- The floor on which a robot's electronics, mast and lidar stand. Its edge also seals the seam between lower and upper shells.
- Datum: the robot's centre; x across, y to the rear, mm.
- Ten posts with M6 threads at x ±149, y 0, ±120, ±276. Their tops lie 2 below the seam.
- Shells: 2.5 thick, outside at y −421 and 435, x up to ±263. A 3 thick foam strip lines them.
- Mast support: four M6, 276 × 88 about y 250. It carries 10 kg, 400 up, braked at 0.8 g.
- Lidar support: four M6, 236 × 80 about y −255.
- Fans, 60 square, at x ±198.
- Cover screws: M4, 10 inside the skin, at y −278, 0, 148, 248. The pair at y 148 stands on M4 pillars 50 high, and is set in from the skin at that height.
- Cover clips: four M4, at x ±88, about y −400 and 415.
- Computer (0, −120), router (66, 27), control board (−68, 27), converters and relay along y 142.
- Inertial unit (0, −255), speaker (−203, −209), sonar controller (−124, −112), and a 22 panel socket for the front cover's leads (124, −112).
- Leads pass from below.
- 150 a year.

Flat plate does everything here, so the deck is one laser-cut sheet of 5052 with tapped holes and no bends.

At 6 mm thick it gives the M6 screws a thread one diameter long, without loose nuts underneath. Braking the mast asks 10 × 9.81 × 0.8 × 0.4 = 31 N m. Over 88 mm that is about 360 N on a pair of screws.

The same thickness reaches from 2 mm below the shells' seam to 4 mm above it. The edge runs 4.5 mm inside the outer line, which leaves 2 mm for the 3 mm foam and squeezes it by a third against both shells.

Seventeen windows with R10 corners let leads through and save weight, with webs left between them. Two 56 mm holes feed the fans. The posts' holes are plain, 6.6 mm.

CAD program (FreeCAD, mm):

```python
"""Deck. Its edge follows the seam in arcs, and presses the seal against both shells. Z is the height over the ground; the seam lies at 360."""

import math
import FreeCAD as App
import Part
from FreeCAD import Vector

MAST_Y = 250
LIDAR_Y = -255
SIDES = (-1, 1)
CLEARANCE = {2: 2.4, 3: 3.4, 4: 4.5, 5: 5.5, 6: 6.6, 8: 9}
POST_X = 149
POST_YS = (-276, -120, 0, 120, 276)
POSTS = [(side * POST_X, y) for side in SIDES for y in POST_YS]
PANEL_HOLE = 22.3
WALL = 2.5
SEAM_Z = 360
SEAM_DRAFT = 3
SPLIT_Y = 168
SPLIT_GAP = 0.6
SEAM_PLAN = [(0, -421), (55, -420), (105, -417), (136, -411), (163, -392), (194, -360),
             (222, -327), (237, -294), (245, -240), (251, -170), (257, -70), (261, 50),
             (263, SPLIT_Y + SPLIT_GAP / 2), (263, 270), (260, 345), (243, 398), (198, 425), (110, 433), (0, 435)]
SPINE_Y = 190
CROWN_FOOT = 330
CROWN = [(-450, 250, 446, 6, 1.1), (-400, 253, 459, 5.4, 1.1), (-320, 260, 481, 4.4, 1.12), (-200, 266, 507, 3.9, 1.2), (-60, 257, 525, 3.7, 1.55),
         (100, 249, 535, 3.5, 2), (240, 247, 537, 3.4, 2.3), (320, 245, 534, 3.6, 2.7), (375, 240, 528, 3.9, 3.2), (408, 230, 518, 4, 3.4),
         (428, 214, 500, 4, 3.4), (445, 184, 464, 4, 3.4)]
GRILLE_AT = (-209, 405)
DECK_LOW, DECK_TOP, DECK_INSET, COVER_POST = 358, 364, 4.5, 50
FLUTE_IN = 10
FLUTES = [(-278, DECK_TOP), (0, DECK_TOP), (148, DECK_TOP + COVER_POST), (248, DECK_TOP)]  # y, underside of the floor
CLIP_X = 88
CLIP_SCREWS = (16, 13)
DECK_WINDOWS = [(0, -347, 280, 74), (0, -120, 160, 104), (0, -36, 300, 40), (0, 87, 300, 34), (0, 250, 240, 116), (0, 360, 340, 72), (0, -205, 200, 36),
                *[(side * x, y, w, l) for side in SIDES for x, y, w, l in ((200, -117, 72, 94), (204, 101, 80, 62), (214, 238, 60, 120), (188, -292, 46, 66), (70, -266, 60, 56))]]
EAR = 12
Z = Vector(0, 0, 1)


def place(x, y, angle=0):
    """A place on top of the deck, turned about z."""
    return App.Placement(Vector(x, y, DECK_TOP), App.Rotation(Z, angle))


COMPUTER, ROUTER, CONVERTER, RELAY, INERTIAL, SPEAKER = ((170, 120, 50), 4), ((100, 70, 28), 2), ((64, 64, 32), 2), ((70, 64, 56), 2), ((40, 40, 20), 2), ((54, 24, 66), 2)
SONAR_BOX = ((64, 36, 24), 2)
COMPUTER_AT, ROUTER_AT, INERTIAL_AT = place(0, -120), place(66, 27), place(0, LIDAR_Y)
CONVERTER_AT, RELAY_AT = [place(x, 142) for x in (-92, 0)], place(92, 142)
SPEAKER_AT = place(-203, GRILLE_AT[0], -90)
SONAR_BOX_AT = place(-124, -112, 90)
COVER_SOCKET_AT = (124, -112)
FAN = (60, 25)
FAN_X = 198
FAN_SCREWS = 50
CONTROL_BOARD = (110, 76)
CONTROL_AT = (-68, 27)
BOARD_EDGE = 4.5
MAST_FEET = (276, 88)
LIDAR_FEET = (236, 80)


def tan(degrees):
    return math.tan(math.radians(degrees))


def corners(width, length, x=0.0, y=0.0):
    return [(x + i * width / 2, y + j * length / 2) for j in SIDES for i in SIDES]


def ear_places(unit, at):
    """The screw holes of a bought unit in a case."""
    (length, width, _), screws = unit
    spots = [at.multVec(Vector(side * (length + EAR) / 2, y, 0)) for side in SIDES for y in ((0,) if screws == 2 else (15 - width / 2, width / 2 - 15))]
    return [(p.x, p.y) for p in spots]


def ring(half, z, inset=0.0, spine=SPINE_Y):
    """A closed plan outline at height z from its left half, drawn in toward the middle line by the inset. It starts between the covers."""
    side = [Vector(x, y, z) - Vector(x, y - max(-spine, min(spine, y)), 0).normalize() * inset for x, y in half]
    start = min(range(len(half)), key=lambda k: abs(half[k][1] - SPLIT_Y))
    return side[start:] + [Vector(-p.x, p.y, z) for p in side[-2:0:-1]] + side[:start]


def spaced(points, closed):
    """Spline parameters that follow the distances between the points."""
    run = [0.0]
    for a, b in zip(points, points[1:] + points[:1] * closed):
        run.append(run[-1] + (b - a).Length)
    return [s / run[-1] for s in run]


def hoop(row, along):
    """A closed cubic spline through the points of a ring, with the same given slope at its start and end."""
    points = row + row[:1]
    last = len(points) - 1
    h = [b - a for a, b in zip(along, along[1:])]
    slope = (row[1] - row[-1]) * (1 / (h[0] + h[-1]))
    slopes = [slope] * (last + 1)
    for _ in range(80):  # settles on equal curvature at both sides of each point
        for i in range(1, last):
            a, b = h[i - 1], h[i]
            chords = (points[i] - points[i - 1]) * (3 * b / a) + (points[i + 1] - points[i]) * (3 * a / b)
            slopes[i] = (chords - slopes[i - 1] * b - slopes[i + 1] * a) * (1 / (2 * (a + b)))
    poles = [points[0], points[0] + slope * (h[0] / 3)]
    for i in range(1, last):
        a, b = h[i - 1], h[i]
        first = points[i - 1] + slopes[i - 1] * (a / 3)
        second = points[i] - slopes[i] * (a / 3)
        poles.append(first + (second - first) * ((a + b) / a))
    poles += [points[-1] - slope * (h[-1] / 3), points[-1]]
    curve = Part.BSplineCurve()
    curve.buildFromPolesMultsKnots(poles, [4] + [1] * (last - 1) + [4], along, False, 3)
    return curve


def spline(points, along):
    curve = Part.BSplineCurve()
    curve.interpolate(Points=points, Parameters=along)
    return curve


def arch(y, half, top, across, upward):
    """One arch of the crown, as points at even steps from its left foot to its right."""
    fine = [Vector(half * math.cos(t) ** (2 / across), y, CROWN_FOOT + (top - CROWN_FOOT) * math.sin(t) ** (2 / upward))
            for t in (math.pi / 2 * (1 - (1 - k / 300) ** 2) for k in range(300))] + [Vector(0, y, top)]
    run = [0.0]
    for a, b in zip(fine, fine[1:]):
        run.append(run[-1] + (b - a).Length)
    side = []
    for goal in (run[-1] * k / 10 for k in range(10)):
        i = max(k for k, s in enumerate(run) if s <= goal)
        side.append(fine[i] + (fine[i + 1] - fine[i]) * ((goal - run[i]) / (run[i + 1] - run[i])))
    return side + [fine[-1]] + [Vector(-p.x, p.y, p.z) for p in side[::-1]]


def between(rows, count):
    """Rows at even steps on a smooth curve through the given ones."""
    knots = spaced([Vector(*row[:3]) for row in rows], False)
    lines = [spline([Vector(1000 * s, row[i], 0) for s, row in zip(knots, rows)], knots) for i in range(len(rows[0]))]
    return [tuple(line.value(k / (count - 1)).y for line in lines) for k in range(count)]


def crown():
    rows = [arch(*row) for row in between(CROWN, 34)]
    along = spaced(rows[len(rows) // 2], False)
    wires = [Part.Wire([spline(row, along).toShape(), Part.makeLine(row[-1], row[0])]) for row in rows]
    return Part.makeLoft(wires, True, False, False, 8)


def belt(wall):
    """The drafted band along the seam, or the room that lies one wall inside it."""
    rows = [ring(SEAM_PLAN, z, (z - SEAM_Z) * tan(SEAM_DRAFT)) for z in (344, 560)]
    along = spaced(rows[1], True)
    ribs = [(high - low).normalize() for low, high in zip(*rows)]
    wires = []
    for row in rows:
        steps = [(b - a).normalize() for a, b in zip(row, row[1:] + row[:1])]
        normals = [(steps[j - 1] + steps[j]).cross(ribs[j]).normalize() for j in range(len(row))]
        rise = sum(n.z for n in normals) / len(normals)  # the end rows stay flat
        moves = [Z * rise + Vector(n.x, n.y, 0) * ((1 - n.z * rise) / (1 - n.z ** 2)) for n in normals]
        inner = [p - move * wall for p, move in zip(row, moves)]
        wires.append(Part.Wire([hoop(inner, along).toShape()]))
    return Part.makeLoft(wires, True, False, False, 8)


def on_skin(body, start, way):
    """Where a line from start, running that way, first meets the body, and the level way out of the skin there."""
    inside = Part.makeLine(start, start + way * 600).common(body)
    hit = min(inside.Vertexes, key=lambda v: (v.Point - start).Length)
    face = min(body.Faces, key=lambda f: f.distToShape(hit)[0])
    normal = face.normalAt(*face.Surface.parameter(hit.Point))
    out = Vector(normal.x, normal.y, 0).normalize()
    return hit.Point, out if out.dot(way) < 0 else out * -1


def flute_screw_places():
    """The screw flutes of both flanks. The high one lies under the crown, the others behind the belt."""
    low, high = belt(0), crown()
    places = []
    for y, z in FLUTES:
        at, out = on_skin(high if z > DECK_TOP else low, Vector(400, y, z + WALL), Vector(-1, 0, 0))
        spot = at - out * FLUTE_IN
        places += [(side * spot.x, spot.y) for side in SIDES]
    return places


def clip_screw_places():
    """Two clips behind the nose, two in the tail, which touch the wall."""
    room = belt(WALL)
    places = []
    for end in SIDES:
        for side in SIDES:
            at, out = on_skin(room, Vector(side * CLIP_X, end * 600, DECK_TOP + CLIP_SCREWS[1]), Vector(0, -end, 0))
            spot = at + out * (CLIP_SCREWS[1] * tan(SEAM_DRAFT) - 0.03 - CLIP_SCREWS[0])
            places.append((spot.x, spot.y))
    return places


def deck_units():
    return [(COMPUTER, COMPUTER_AT), (ROUTER, ROUTER_AT), (CONVERTER, CONVERTER_AT[0]), (CONVERTER, CONVERTER_AT[1]), (RELAY, RELAY_AT), (INERTIAL, INERTIAL_AT), (SPEAKER, SPEAKER_AT),
            (SONAR_BOX, SONAR_BOX_AT)]


def fan_screw_places():
    return [(side * FAN_X + corner * FAN_SCREWS / 2, corner * FAN_SCREWS / 2) for side in SIDES for corner in SIDES]


def drilled(d, x, y):
    return Part.makeCylinder(d / 2, DECK_TOP - DECK_LOW, Vector(x, y, DECK_LOW))


def window(x, y, width, length):
    box = Part.makeBox(width, length, DECK_TOP - DECK_LOW, Vector(x - width / 2, y - length / 2, DECK_LOW))
    return box.makeFillet(10, [e for e in box.Edges if e.BoundBox.ZLength > 1])


row = ring(SEAM_PLAN, DECK_LOW, DECK_INSET)
along = spaced(row, True)
edge = hoop(row, along)
rim = [edge.value(a + (b - a) * k / 4) for a, b in zip(along, along[1:]) for k in range(4)] + row[:1]
fours = [*flute_screw_places(), *fan_screw_places(), *clip_screw_places(),
         *[p for unit, at in deck_units() for p in ear_places(unit, at)]]

outline = Part.Wire([Part.Arc(*rim[k:k + 3]).toShape() for k in range(0, len(rim) - 1, 2)])
part = Part.Face(outline).extrude(Vector(0, 0, DECK_TOP - DECK_LOW))
part = part.cut([window(*spot) for spot in DECK_WINDOWS])
holes = [drilled(FAN[0] - 4, side * FAN_X, 0) for side in SIDES]
for d, places in ((CLEARANCE[6], POSTS), (4, fours), (PANEL_HOLE, [COVER_SOCKET_AT]),
                  (6, corners(*MAST_FEET, 0, MAST_Y) + corners(*LIDAR_FEET, 0, LIDAR_Y)),
                  (3, corners(CONTROL_BOARD[0] - 2 * BOARD_EDGE, CONTROL_BOARD[1] - 2 * BOARD_EDGE, *CONTROL_AT))):
    holes += [drilled(d, x, y) for x, y in places]

result = part.cut(holes)
Part.show(result)
```
